This plate closes one end of a folding machine's welded clamping beam and joins the beam to its pivot and clamp link.

Positions are (behind, above) the fold line, in mm:
- Link sleeve, 95 diameter, at (148, 115); pulled down with 88 kN.
- Pivot at (448, -10): 45 kN forward, 32 kN upward. Two cheeks bolt to the plate's faces and straddle a fixed saddle 44 wide. Each has six M10 screws at 398, 448 and 498 behind, 52 and 79 above. Two common 20 mm dowels sit at 423 and 473 behind, 65.5 above.
- The saddle's top is 33 above as far back as 486 behind, then slopes down to 12 above at 543 behind. The beam rocks 10 degrees, nose up.
- The apron's hinge fills a 48 radius round the fold line.
- The beam's front plate (60 degrees) and floor plate (3 degrees) rise rearward from (172, 117) and meet its inner face.
- A sling lifts each end of the 720 kg beam.
- A rating plate takes four 3 mm rivets, 186 × 60 apart, round (383, 288).
- 300 a year.

The cheeks set the thickness: 45 mm between them leaves 0.5 mm on each side of the 44 mm saddle. I flame cut the plate from 50 mm S355 and face it. The cheeks' seats are faced only after welding, to the saddles' true spacing.

The lower edge runs 40 mm above the fold line, 7 mm over the saddle. With the beam rocked the full 10 degrees, about 1 mm is left where the saddle's top starts to slope down. A flame cut through 50 mm can stray by as much, so I mill the lower edge in one set-up with the dowel holes. At the lower front, a 78 mm radius follows the sleeve's bore and keeps about 27 to 34 mm of steel round it. Tear-out below the bore is 88,000 / (2 × 27 × 45) = 36 MPa.

The thrust acts 75.5 mm below the dowels, which stand 50 mm apart, so the couple puts 68 kN on each. With the direct loads, the bearing pressure stays under 100 MPa even if the screws' friction gives no help.

The upper outline steps up along the sloping front plate, just in front of it. A 44 mm hole takes the sling, and the outline's edges are rounded by 3 mm. Sharp edges on the hole itself could cut a loaded sling, so they are rounded by 10 mm on both faces. Both plates get the rivet holes, so they stay identical.

CAD program (FreeCAD, mm):

```python
"""Beam end plate."""

import math

import FreeCAD as App
import Part
from FreeCAD import Vector

FOLD_Z = 920
SIDES = (-1, 1)
PIN_TIGHT = 0.02  # off the hole that grips a dowel pin
DRESS_R = 3  # on the outline's edges, not on the holes
SLING_R = 10  # on the lifting hole's edges, over which the loaded sling bends
END_T, END_LOW_H = 45, 40
LIFT_HOLE, RATING_PLATE, RATING_RIVETS = (172, 302), (383, 288), [(a * 93, b * 30) for a in SIDES for b in SIDES]
SLEEVE_D = 95
PIVOT_Y = 448
PIVOT_Z = 910
CHEEK_SCREWS = [(y, z) for z in (62, 89) for y in (-50, 0, 50)]  # from the pivot
CHEEK_DOWELS = [(s * 25, 75.5) for s in SIDES]
CHEEK_DOWEL_D = 20
SHAFT_Y = 148
BEAM_PIN_Z = 1035
X = Vector(1, 0, 0)


def prism(corners, start, end):
    """Extrudes an outline of corners (y, z, radius) along x."""
    points = [Vector(start, y, z) for y, z, radius in corners]
    arcs = []
    for i, (y, z, radius) in enumerate(corners):
        corner = points[i]
        back = (points[i - 1] - corner).normalize()
        ahead = (points[(i + 1) % len(points)] - corner).normalize()
        half = back.getAngle(ahead) / 2
        reach = radius / math.tan(half)
        middle = (back + ahead).normalize() * (radius / math.sin(half) - radius)
        arcs.append((corner + back * reach, corner + middle, corner + ahead * reach))
    edges = []
    for i, arc in enumerate(arcs):
        edges.append(Part.Arc(*arc).toShape())
        edges.append(Part.LineSegment(arc[2], arcs[(i + 1) % len(arcs)][0]).toShape())
    return Part.Face(Part.Wire(edges)).extrude(X * (end - start))


def drill(piece, places, along, d, depth, blind=False):
    tools = []
    for place in places:
        at = Vector(*place)
        tools.append(Part.makeCylinder(d / 2, depth, at, along))
        if blind:
            tools.append(Part.makeCone(d / 2, 0, 0.3 * d, at + along * depth, along))
    for tool in tools:
        piece = piece.cut(tool)
    return piece


def dress(piece):
    """Rounds the outline of both faces of a plate that lies across x."""
    box = piece.BoundBox
    middle = (box.XMin + box.XMax) / 2
    edges = [e for e in piece.Edges if abs(e.CenterOfMass.x - middle) > box.XLength / 4]
    return piece.makeFillet(DRESS_R, edges)


piece = prism([(66, END_LOW_H, 78), (567, END_LOW_H, 5), (496, 488, 15), (357, 483, 8), (256, 346, 15), (66, 338, 30)], -END_T / 2, END_T / 2)
piece = dress(piece)
piece = drill(piece, [(-END_T / 2, SHAFT_Y, BEAM_PIN_Z - FOLD_Z)], X, SLEEVE_D + 0.2, END_T)
piece = drill(piece, [(-END_T / 2, *LIFT_HOLE)], X, 44, END_T)
rims = [e for e in piece.Edges if math.hypot(e.CenterOfMass.y - LIFT_HOLE[0], e.CenterOfMass.z - LIFT_HOLE[1]) < 1]
piece = piece.makeFillet(SLING_R, rims)
piece = drill(piece, [(END_T / 2, RATING_PLATE[0] + y, RATING_PLATE[1] + z) for y, z in RATING_RIVETS], -X, 3, 8, blind=True)
piece = drill(piece, [(-END_T / 2, PIVOT_Y + y, PIVOT_Z - FOLD_Z + z) for y, z in CHEEK_SCREWS], X, 10, END_T)
piece = drill(piece, [(-END_T / 2, PIVOT_Y + y, PIVOT_Z - FOLD_Z + z) for y, z in CHEEK_DOWELS], X, CHEEK_DOWEL_D - PIN_TIGHT, END_T)

result = piece
Part.show(result)
```
